One of two shells that meet face to face and form the jaw, blade housing and fixed handle of a hand-held cutter for plastic pipe. Datum: blade pivot axis, and the joint face at z = 0.

- Pivot: a 7.9 mm shank at (0, 0), whose hexagon head (10 mm across flats, 2.5 mm high) must neither turn nor stand proud. This shell takes 3.3 kN from it.
- A 2.5 mm blade swings in the joint plane, out to 60 mm. A 2.8 mm ring keeps the shells apart at the pivot.
- A 5.4 mm lever pin at (29, 43.5). Lever cheeks of 17.5 mm radius, 16 mm apart inside, straddle both shells.
- The lever must stop when it is pulled 13° open, and when it is squeezed 45° from rest.
- A 3 mm holding pawl turns on the lever pin, in the joint plane. Its coil spring, 7 mm across and 21.3 mm long, lies along y = 55.5.
- A blade spring, 19 mm across, lies round the pivot in this shell, down to 7 mm from the joint. Its wound arm must be parked until the blade is on.
- A 4 mm latch on the lever hooks into the end of the handle, at (144.5, −45.5), and holds the lever squeezed.
- A 5 × 12 mm dowel at (19.2, −16.1), half in each shell.
- M3 screws at (−6, 50), (32, −40.5) and (127.5, −42.5), reaching 5.5 mm past the joint.
- Pipe to 42.2 mm, centred near (−32, 13).
- Site use; 50,000 a year.

The shell needs ribs, bosses and a hooked jaw in one piece, stiff enough not to spread. At 50,000 a year that is a pressure die casting in aluminium A380, painted. It parts at the joint face, with 2.3 mm walls, 2° of draft outside and 3° inside.

The rim is relieved by 1.4 mm where the blade runs; with the other shell that makes a 2.8 mm slot, with pipe support on both sides.

The pivot bore is 6.8 mm long between slot and hexagon pocket, so it bears 3300/(7.9 × 6.8) = 61 MPa. The pocket is 2.8 mm deep and sinks the head by 0.3 mm.

The ear is cut back to 7.65 mm from the joint, which leaves 0.35 mm to the lever's cheek. The shoulder below this cut stops the squeezed lever, and a cast nose beside the ear stops the opened one.

The screw holes are tapped 6.5 mm deep for 5.5 mm of screw, in bosses; the two in the handle run into its back. The dowel's hole is 6.2 mm deep for its 6 mm.

The model, in FreeCAD:

```python
"""Lower half."""

import FreeCAD as App
import Part
from FreeCAD import Vector
from math import atan2, copysign, cos, degrees, pi, radians, remainder, sin, tan

HALF, WALL, RIB = 11, 2.3, 2.8
DRAFT_OUT, DRAFT_IN, BACK_R, EDGE_R, ROOT_FILLET = 2, 3, 10, 1, 0.6
BACK = [(-31, -14, 0), (-12, -33, 60), (31, -51, 62), (68, -39.5, 60), (148, -52.6, 0)]
HANDLE = [(157, -38, 2.5), (45.5, -14, 2), (36, -3, 1), (44.5, 2, 3), (44.5, 8, 3)]
TOP_Y = 62.7
EAR = [(29, 20.5, 2), (39, 42, 12), (35.5, TOP_Y, 8)]
JAW = [(16, TOP_Y, 80), (-14, 60, 80), (-36, 55, 18), (-55.5, 29, 2), (-51, 25.5, 2)]
CRADLE = [(-38.5, 34.5, 15), (-21, 35.5, 2), (-13.5, 24, 1.5), (-6, 24.5, 5.5), (-6, 12.5, 5), (-10.5, 10.5, 1.5), (-14.5, 0, 20)]  # for pipe to 42.2 (1 1/4 inch)
ROOM = [(-27.3, -14.2, 0), (-10.6, -30.9, 57.5), (31.1, -48.3, 59.5), (67.8, -36.9, 62.5), (146.7, -49.8, 0), (153.3, -39.8, 2), (44, -16.3, 4), (38, -9, 1.2),
        (55, -9, 2), (55, 20, 2), (32, 20, 2), (32, 13.5, 1.2), (6.9, 32.3, 21.5), (6.9, 48.5, 6), (10, 53, 5), (10, 59.6, 1.5), (-13.6, 57.5, 77.5), (-34.5, 52.8, 15.5), (-44, 40, 2),
        (-17.5, 41.5, 6), (-10, 30.5, 3), (0, 30.5, 1.2), (0.5, 11, 1.5), (-8.5, 8.3, 6), (-12.4, -1.5, 22.5)]  # with a broad rim at cradle and throat
LEVER_AT = (29, 43.5)
RECESS_R, SHOULDER_ANGLE, EAR_OUT = 19.6, -37, 7.65
EAR_IN, PAWL_SLOT_HALF, SLOT_HALF, SWEEP_D = 5, 1.7, 1.4, 89  # the ears' coring, and room for the holding pawl and the blade
BLADE_ROOM = [(-38, 66, 0), (-70, 66, 0), (-70, -60, 0), (16, -60, 0), (16, -30, 0), (-3, 35, 0)]
EAR_ROOM = [(9.5, 49, 1.5), (9.5, 33.5, 18), (33, 16, 0), (55, 16, 0), (55, 36.5, 0), (22, 36.5, 7), (22, 49, 1.5)]
PAWL_SLOT = [(19, 55, 0), (19, 33, 0), (55, 33, 0), (55, 41, 0), (35.3, 41, 0.5), (35.9, 43.3, 6.6), (35.15, 46.9, 1.4), (55, 60, 0), (55, 66, 0), (29, 66, 0), (29, 55, 0)]
TROUGH_AT, TROUGH_L, TROUGH_W, TROUGH_R = (12.2, 55.5), 34, 7.6, 3  # guides the holding spring
NOSE = [(25, 56.5, 0), (36, 56.5, 5), (41.95, 58.45, 0.5), (41.1, 62.1, 0.5), (34, TOP_Y, 20), (25, TOP_Y, 0)]  # on the lower half; it stops the back of the lever as that is pulled open
NOSE_H = 7
LATCH_SLOT = [(139, -58, 0), (165, -58, 0), (165, -30, 0), (141.5, -30, 0)]
LATCH_SLOT_HALF = 3.25
SCREWS = [(-6, 50), (32, -40.5), (127.5, -42.5)]
SCREW_D = 3
TAP_DRILL, TAP_DEPTH, TAP_DRILL_DEPTH = 2.5, 6.5, 8
PIVOT_D = 8
SLEEVE_AF = 10
SLEEVE_SEAT = 8.2
PIVOT_BOSS_D, SCREW_BOSS_D, BOSS_TIE = 14.5, 7.5, (-1.5, -10)  # the bosses in the handle run into its back
RING_R, RING_OUT_D, RING_IN_D, RING_FLOOR = 25, 51.7, 47.2, 7  # curved rib beside the blade, with a thicker wall inside it
RIBS = [((-28, 35), (-28, 61)), ((1, 25), (-9.4, 62)), ((-9.1, -10.7), (-4.6, -36.5)), ((19, -16), (32, -40.5)),
        ((54, -12), (54, -48)), ((80, -18), (76, -44)), ((105, -24), (101, -47)), ((129.5, -30), (127.5, -42.5)), ((140, -33), (137.5, -54))]
PARK = ((10, 10.3), (12.5, 21))  # the blade spring's wound arm waits behind this rib until the blade is on
LEDGE, BEAD_D = ((139, -42.5), (144.5, -45.5)), 3.4  # the latch hooks behind the bead at its end
STOP_ANGLE = -40
STOP_HOLE = 5.1
STOP_BOSS_D = 9.5
STOP_DEPTH = 6.2
PIN_HOLE = 5.5


def polar(r, angle):
    return r * cos(radians(angle)), r * sin(radians(angle))


FLOOR = HALF - WALL
STOP_AT = polar(RING_R, STOP_ANGLE)


def outline(corners):
    """The bends of a counterclockwise outline: centre, radius (negative in a hollow corner), heading and turn."""
    bends = []
    for i, (x, y, r) in enumerate(corners):
        xa, ya = corners[i - 1][:2]
        xb, yb = corners[(i + 1) % len(corners)][:2]
        heading = atan2(y - ya, x - xa)
        turn = remainder(atan2(yb - y, xb - x) - heading, 2 * pi)
        r = copysign(r, turn)
        reach, middle = r / cos(turn / 2), heading + turn / 2
        bends.append(((x - reach * sin(middle), y + reach * cos(middle)), r, heading, turn))
    return bends


def section(bends, inset, z):
    """Start, middle and end of each bend, with the outline moved inward and up to z."""
    points = []
    for (x, y), r, heading, turn in bends:
        if r:
            reach, angles = r - inset, (heading, heading + turn / 2, heading + turn)
        else:
            reach, angles = -inset / cos(turn / 2), [heading + turn / 2] * 3
        points.append([Vector(x + reach * sin(a), y - reach * cos(a), z) for a in angles])
    return points


def cap(bends, points):
    """The flat face within a section."""
    edges = []
    for i, (start, middle, end) in enumerate(points):
        edges.append(Part.LineSegment(points[i - 1][2], start).toShape())
        if bends[i][1]:
            edges.append(Part.Arc(start, middle, end).toShape())
    return Part.Face(Part.Wire(edges))


def drafted(bends, z0, z1, draft=DRAFT_IN):
    """A prism that has the outline's size at z0 and narrows toward z1."""
    height = abs(z1 - z0)
    inset = height * tan(radians(draft))
    foot, top = section(bends, 0, z0), section(bends, inset, z1)
    faces = [cap(bends, foot), cap(bends, top)]
    for i, ((x, y), r, heading, turn) in enumerate(bends):
        side = [foot[i - 1][2], foot[i][0], top[i][0], top[i - 1][2]]
        faces.append(Part.Face(Part.makePolygon(side + side[:1])))
        if r:
            slope = Part.LineSegment(foot[i][0], top[i][0]).toShape()
            faces.append(slope.revolve(Vector(x, y, 0), Vector(0, 0, copysign(1, turn)), degrees(abs(turn))))
    shell = Part.Shell(faces)
    if shell.Volume < 0:
        shell.reverse()
    return Part.Solid(shell)


def cone(at, d, z0, z1, draft=DRAFT_IN, seam=0):
    """A boss or a cored hole that is d across at z0 and widens toward z1; seam turns it about its axis."""
    height = abs(z1 - z0)
    body = Part.makeCone(d / 2, d / 2 + height * tan(radians(draft)), height, Vector(*at, z0), Vector(0, 0, z1 - z0))
    return body.rotated(Vector(*at, 0), Vector(0, 0, 1), seam)


def drilled(at, d, depth, z=0):
    """A blind hole upward from z, with the drill's point."""
    point = d / 2 / tan(radians(59))
    tip = Part.makeCone(d / 2, 0, point, Vector(*at, z + depth))
    return Part.makeCylinder(d / 2, depth, Vector(*at, z)).fuse(tip)


def nearest(edges, point):
    vertex = Part.Vertex(*point)
    return min(edges, key=lambda e: e.distToShape(vertex)[0])


def rounded_slab(corners, height, draft, radius):
    """A drafted slab whose edge along the back of blade housing and handle is rounded."""
    slab = drafted(outline(corners), 0, height, draft)
    return slab.makeFillet(radius, [nearest(slab.Edges, (*corners[2][:2], height))])


def recess():
    """The seat of the lever's cheek; its lower side is the shoulder that stops the squeezed lever."""
    seat = App.Placement(Vector(*LEVER_AT, 0), App.Rotation(Vector(0, 0, 1), SHOULDER_ANGLE))
    low, high = -RECESS_R, 3 * RECESS_R
    corners = []
    for x, y in [(low, low), (high, low), (high, high), (low, high)]:
        at = seat.multVec(Vector(x, y, 0))
        corners.append((at.x, at.y, RECESS_R))
    return outline(corners)


def rib(a, b, width=RIB):
    heading = atan2(b[1] - a[1], b[0] - a[0])
    root = [(b, width / 2, heading, pi), (a, width / 2, heading + pi, pi)]
    return drafted(root, HALF - 1, -1)


def skin():
    """The outside of a half as the die's cavity forms it, standing on the parting plane."""
    half = rounded_slab(BACK + HANDLE + EAR + JAW + CRADLE, HALF, DRAFT_OUT, BACK_R)
    half = half.cut(drafted(recess(), HALF + 1, EAR_OUT))
    rim = [e for e in half.Edges if e.BoundBox.ZMin > HALF - 0.05]
    places = [HANDLE[1], CRADLE[0], (LEVER_AT[0] - RECESS_R, LEVER_AT[1])]
    half = half.makeFillet(EDGE_R, [nearest(rim, (*c[:2], HALF)) for c in places])
    half = half.fuse(drafted(outline(NOSE), 0, NOSE_H, DRAFT_OUT)).removeSplitter()
    corner_r = (SLEEVE_AF / 2 + 0.35) / cos(radians(30))
    pocket = outline([(*polar(corner_r, angle), 0) for angle in range(0, 360, 60)])
    return half.cut(drafted(pocket, HALF + 1, SLEEVE_SEAT))


def blended(body):
    """A pocket with its creases rounded, save those in the parting plane."""

    def crease(edge):
        at = edge.discretize(3)[1]
        if at.z <= 0.1:
            return False
        faces = body.ancestorsOfType(edge, Part.Face)
        normals = [face.normalAt(*face.Surface.parameter(at)) for face in faces]
        return len(normals) == 2 and normals[0].getAngle(normals[1]) > radians(15)

    return body.makeFillet(ROOT_FILLET, [e for e in body.Edges if crease(e)])


def ledge():
    """The ledge in the end of the handle, with its bead."""
    return rib(*LEDGE).fuse(cone(LEDGE[1], BEAD_D, 0, HALF - 1, seam=151))


def trough():
    x, y = TROUGH_AT
    h = TROUGH_W / 2
    plan = outline([(x, y - h, 0), (x + TROUGH_L, y - h, 0), (x + TROUGH_L, y + h, 0), (x, y + h, 0)])
    body = drafted(plan, 0, TROUGH_W / 2)
    long_edges = [e for e in body.Edges if e.BoundBox.ZMin > h - 0.05 and e.BoundBox.XLength > TROUGH_W]
    return blended(body.makeFillet(TROUGH_R, long_edges))


def hollow():
    """What the die's core takes out of a half."""
    room = rounded_slab(ROOM, FLOOR, DRAFT_IN, BACK_R - WALL)
    room = room.makeFillet(EDGE_R, [nearest(room.Edges, (*ROOM[6][:2], FLOOR))])
    for a, b in [*RIBS, PARK]:
        room = room.cut(rib(a, b))
    room = room.cut(ledge())
    room = room.cut(cone((0, 0), RING_OUT_D, -1, HALF, seam=180).cut(cone((0, 0), RING_IN_D, RING_FLOOR, -1)))
    # the seams of the stop's and the screw's boss lie within ribs
    for at, d, seam in [((0, 0), PIVOT_BOSS_D, 0), (STOP_AT, STOP_BOSS_D, -62), (SCREWS[0], SCREW_BOSS_D, 106)]:
        room = room.cut(cone(at, d, 0, HALF, seam=seam))
    for x, y in SCREWS[1:]:
        room = room.cut(rib((x, y), (x + BOSS_TIE[0], y + BOSS_TIE[1]), SCREW_BOSS_D + 1))
    pockets = [blended(pocket) for pocket in room.Solids]
    return (
        Part.Compound(pockets)
        .fuse(drafted(outline(LATCH_SLOT), 0, LATCH_SLOT_HALF).cut(ledge()))
        .fuse(blended(drafted(outline(EAR_ROOM), 0, EAR_IN)))
        .fuse(drafted(outline(PAWL_SLOT), 0, PAWL_SLOT_HALF))
        .fuse(trough())
        .fuse(drafted(outline(BLADE_ROOM), 0, SLOT_HALF))
        .fuse(cone((0, 0), SWEEP_D, SLOT_HALF, 0))
    )


def make_half():
    half = (
        skin()
        .cut(hollow())
        .cut(Part.makeCylinder(PIVOT_D / 2, HALF))
        .cut(Part.makeCylinder(PIN_HOLE / 2, HALF, Vector(*LEVER_AT, 0)))
        .cut(drilled(STOP_AT, STOP_HOLE, STOP_DEPTH))
    )
    for at in SCREWS:
        half = half.cut(drilled(at, TAP_DRILL, TAP_DRILL_DEPTH))
        half = half.cut(Part.makeCylinder(SCREW_D / 2, TAP_DEPTH, Vector(*at, 0)))
    return half.removeSplitter()


result = make_half().mirror(Vector(0, 0, 0), Vector(0, 0, 1))
Part.show(result)
```
